Design the gear that steers the drive wheel; the greased gear case below it must be closed too. One per truck, 100 a year. Datum: steering axis and the gear's top face.

- Pinion: module 2.5, 19 teeth, 166.25 mm away, 24 mm face. Ratio 6 to 1, 360 Nm peak at the gear, 90 degrees each way, slow.
- Above: slewing bearing, bore 96 mm, six M8 screws on a 120 mm circle.
- Motor shaft bearing 47 x 12 mm, its top level with the datum. A 30 mm pinion on the shaft passes down through the gear.
- Below: iron case, 278 mm across. M10 screws pass at (±76, 58), (±73, 92), (±90, -30) and (0, -95); 8 mm dowel holes, open at the top, at (±75, 75); their dowels end 41 mm below the gear.
- A sensor cam lies on top, with M6 screws at radius 127 mm, at -65 and -140 degrees.

Available depth down to the case: 22 mm.

Gear and lid are one piece, which keeps the teeth true to both bearings and saves a joint. The ratio sets 114 teeth, 285 mm on the pitch circle. Peak tooth force is 360 / 0.1425 = 2.5 kN. Over a 22 mm face that bends the teeth with roughly 100 MPa, and presses their flanks with 700 to 800 MPa. Unhardened C45 would pit under that in the long run, but bears it at slow, passing peaks, so it does without hardening.

The blank is turned first. A 4 mm spigot centres the slewing bearing, and a seat inside it holds the shaft's bearing. Below that the bore is 40 mm, which passes the 30 mm pinion and leaves a shoulder under the bearing.

Everything else lies inside the tooth roots, so the hob runs out freely above and below. The M8 and M6 threads are blind, 14 mm deep, and keep the grease in. The M10 holes are plain 11 mm; the two dowel holes are reamed to line the gear up with the case. The M10 holes alone would leave it 0.5 mm of play, enough to spoil the mesh of the motor's pinion, and dowels that end 41 mm below the gear can't prevent that. So two more dowels, 8 x 60 mm, must go in from above before the screws are tightened. They stand on the first two, reach 19 mm into the gear and end 3 mm below its top face.

The part in CadQuery (millimetres):

```python
"""Ring gear. Steering gear, and lid of the spur stage. z = 0 is its underside; the brief's datum, its top face, is at z = 22."""

from math import acos, cos, pi, radians, sin, tan
import cadquery as cq

SIDES = (1, -1)
PITCH = {3: 0.5, 4: 0.7, 5: 0.8, 6: 1, 8: 1.25, 10: 1.5, 12: 1.75, 16: 2}
CLEAR = {3: 3.4, 4: 4.5, 5: 5.5, 6: 6.6, 8: 9, 10: 11, 12: 13.5, 16: 17.5}
SEAT_47 = 46.98 / 2  # radius of the N7 seat for the motor shaft's bearing
RING_T = 22
CASE_BOLTS = [(s * x, y) for x, y in ((76, 58), (73, 92)) for s in SIDES]
CASE_DOWELS = [(s * 75, 75) for s in SIDES]
SLIP_8 = 8.02
SLEW_BORE = 96
PILOT_T = 4
RING_BOLTS = [(-90, -30), (0, -95), (90, -30)]
CAM_R = (116, 138)
CAM_EDGE = -50
CAM_BOLTS = [tuple(sum(CAM_R) / 2 * f(radians(CAM_EDGE - back)) for f in (cos, sin)) for back in (15, 90)]
STEER_M = 2.5
STEER_RING = 114
STEER_BACKLASH = 0.15
SLEW_INNER_PCD = 120


def circle_of(pcd, count, start=0):
    return [(pcd / 2 * cos(radians(start + k * 360 / count)), pcd / 2 * sin(radians(start + k * 360 / count))) for k in range(count)]


def rods(d, places, z, length):
    return cq.Workplane("XY", origin=(0, 0, z)).pushPoints(places).circle(d / 2).extrude(length)


def tapped(d, places, z, depth):
    """Blind threads going down from z, with their tap drill three pitches deeper."""
    return rods(d, places, z, -depth).union(rods(round(d - PITCH[d], 2), places, z, -(depth + 3 * PITCH[d])))


def teeth(module, count, backlash, angle=20, addendum=1, dedendum=1.25):
    """The section of an involute gear, with a tooth on +x."""
    pitch = module * count / 2
    base, root, tip = pitch * cos(radians(angle)), pitch - dedendum * module, pitch + addendum * module

    def involute(r):
        return tan(acos(min(base / r, 1))) - acos(min(base / r, 1))

    def at(r, s, k):
        half = (pi * module / 2 - backlash) / (2 * pitch) + involute(pitch) - involute(r)
        a = 2 * pi * (k % count) / count + s * half
        return (r * cos(a), r * sin(a))

    section = cq.Sketch()
    for k in range(count):
        section.arc(at(root, -1, k), at((root + tip) / 2, -1, k), at(tip, -1, k))
        section.segment(at(tip, -1, k), at(tip, 1, k))
        section.arc(at(tip, 1, k), at((root + tip) / 2, 1, k), at(root, 1, k))
        section.segment(at(root, 1, k), at(root, -1, k + 1))
    return section.assemble()


top = RING_T + PILOT_T

gear = cq.Workplane("XY").placeSketch(teeth(STEER_M, STEER_RING, STEER_BACKLASH)).extrude(RING_T)
spigot = cq.Workplane("XY").circle(SLEW_BORE / 2 - 0.015).extrude(top).faces(">Z").edges().chamfer(0.5)
seat = (
    cq.Workplane("XZ")
    .polyline([(0, 0), (20, 0), (20, RING_T - 12), (SEAT_47, RING_T - 12), (SEAT_47, top - 0.5), (24, top), (0, top)])
    .close()
    .revolve(360, (0, 0), (0, 1))
)

result = (
    gear.union(spigot)
    .cut(seat)
    .cut(rods(CLEAR[10], CASE_BOLTS + RING_BOLTS, 0, RING_T))
    .cut(rods(SLIP_8, CASE_DOWELS, 0, RING_T))
    .cut(tapped(8, circle_of(SLEW_INNER_PCD, 6), RING_T, 14))
    .cut(tapped(6, CAM_BOLTS, RING_T, 14))
)
```
